Under a mower's deck, an opening gives access to the alternator belt and must be closed against flying grass, yet opened for a belt change without pulling the blade hub. From the hub's axis the opening runs 113 mm one way and 305 mm the other, and 113 mm to each side; the hub there is 45 mm across and turns at 2,280 rpm. M6 nuts sit in the deck 126 mm and 318 mm from the axis along the opening, each at 25 and 100 mm to either side. Two of these pieces close it together, 600 a year, and clippings and small stones strike them all day.

A single cover could not come off past the hub, so the two pieces part along the opening's long centre line. The opening is the same on both sides of that line, so one blank serves for both halves, turned over.

Each half is a flat 3 mm S235 plate, 468 x 122.5 mm, laser-cut with no folds. It laps the deck by 25 mm at the ends, where the four bolts are, and by 10 mm along the side. The halves meet with a 1 mm gap, so cutting errors and paint don't make them clash.

Half of a 51 mm circle is cut out of the straight edge. It leaves 3 mm round the spinning hub, close enough to keep most clippings out. The bolt holes are 6.6 mm and the outer corners have a 10 mm radius. With both halves off, the whole belt is in reach.

CAD program (CadQuery, mm):

```python
"""Grass guard. One of two halves, which part at the blade hub and lay the whole belt bare.."""

import cadquery as cq

CLEAR = {4: 4.5, 6: 6.6, 8: 9, 10: 11, 12: 13.5, 16: 17.5}
GUARD_T, GUARD_X, GUARD_Y, GUARD_HOLE = 3, (-138, 330), (0.5, 123), 51  # each of two halves
GUARD_BOLTS = [(x, y) for x in (-126, 318) for y in (25, 100)]

guard = (
    cq.Workplane("XY", origin=(sum(GUARD_X) / 2, sum(GUARD_Y) / 2, 0))
    .box(GUARD_X[1] - GUARD_X[0], GUARD_Y[1] - GUARD_Y[0], GUARD_T)
    .edges("|Z and >Y")
    .fillet(10)
    .faces(">Z")
    .workplane(origin=(0, 0, 0))
    .hole(GUARD_HOLE)
    .pushPoints(GUARD_BOLTS)
    .hole(CLEAR[6])
)

result = guard
```
